Two electronics shelves in our indoor robot each rest on a pair of supports, one across the front posts and one across the rear posts. That is 120 supports a year, all alike.

Take as datum the middle between two posts, on their outward faces, at the shelf's underside. The posts are 16 mm square, centred at ±122 mm, each with an M5 thread 20 mm below the datum. Other rails are screwed to the posts' side faces, 130 mm from the middle, and reach 2 mm past the outward faces.

The shelf comes down from above with its parts already on it. It is held by M4 screws from above at ±104 mm, 19 mm outward from the posts' faces, and nobody can get a spanner underneath. The heaviest shelf puts 30 N on one support.

An angle is all that is needed: one leg on the posts, one under the shelf. It is laser-cut and bent from 3 mm aluminium.

Both legs are 30 mm. The upright one reaches past the M5 screws at 20 mm, and the level one gives the M4 screws at 19 mm an 11 mm edge. It points away from the robot's middle, which puts it under the shelf's screw line.

The length is 259 mm, half a millimetre short of the posts' side faces at each end. Any longer, it would foul the rails there.

M4 clinch nuts are pressed into 5.4 mm holes, so the shelf is screwed down from above without a spanner.

The load is small. If only 40 mm of the bend works beside each screw, the stress is 15 N × 16 mm / 60 mm³ = 4 MPa. The 3 mm are there for the clinch nuts and for stiffness.

The model, in CadQuery:

```python
"""Shelf bearer."""

import cadquery as cq

POST = 16
POST_X = 122
POST_Y = 94
ALU_T = 3
ALU_R = 4
FLANGE_H = 30
FLANGE_FIX = 20
SHELF_FIX = (104, 121)
CLEAR = {3: 3.4, 4: 4.5, 5: 5.5, 6: 6.6, 12: 12.5}
CLINCH_HOLE = {3: 4.2, 4: 5.4, 5: 6.4, 6: 8.7}
SIDES = (-1, 1)

POST_FACE_Y = POST_Y + POST / 2
BEARER_HOLES = [(s * POST_X, -FLANGE_FIX) for s in SIDES]
BEARER_NUTS = [(s * SHELF_FIX[0], SHELF_FIX[1] - POST_FACE_Y) for s in SIDES]
RAIL_X = POST_X + POST / 2


def make_shelf_bearer():
    """An angle across two posts; a shelf lies on it."""
    bend = ALU_R + ALU_T
    bearer = (
        cq.Workplane("YZ")
        .moveTo(FLANGE_H, 0)
        .lineTo(bend, 0)
        .tangentArcPoint((0, -bend), relative=False)
        .lineTo(0, -FLANGE_H)
        .lineTo(ALU_T, -FLANGE_H)
        .lineTo(ALU_T, -bend)
        .tangentArcPoint((bend, -ALU_T), relative=False)
        .lineTo(FLANGE_H, -ALU_T)
        .close()
        .extrude((2 * RAIL_X - 1) / 2, both=True)
        .edges("(|Z and >Y) or (|Y and <Z)")
        .fillet(4)
    )
    post_holes = cq.Workplane("XZ").pushPoints(BEARER_HOLES).circle(CLEAR[5] / 2).extrude(-ALU_T)
    nut_holes = cq.Workplane("XY").pushPoints(BEARER_NUTS).circle(CLINCH_HOLE[4] / 2).extrude(-ALU_T)
    return bearer.cut(post_holes).cut(nut_holes)


result = make_shelf_bearer()
```
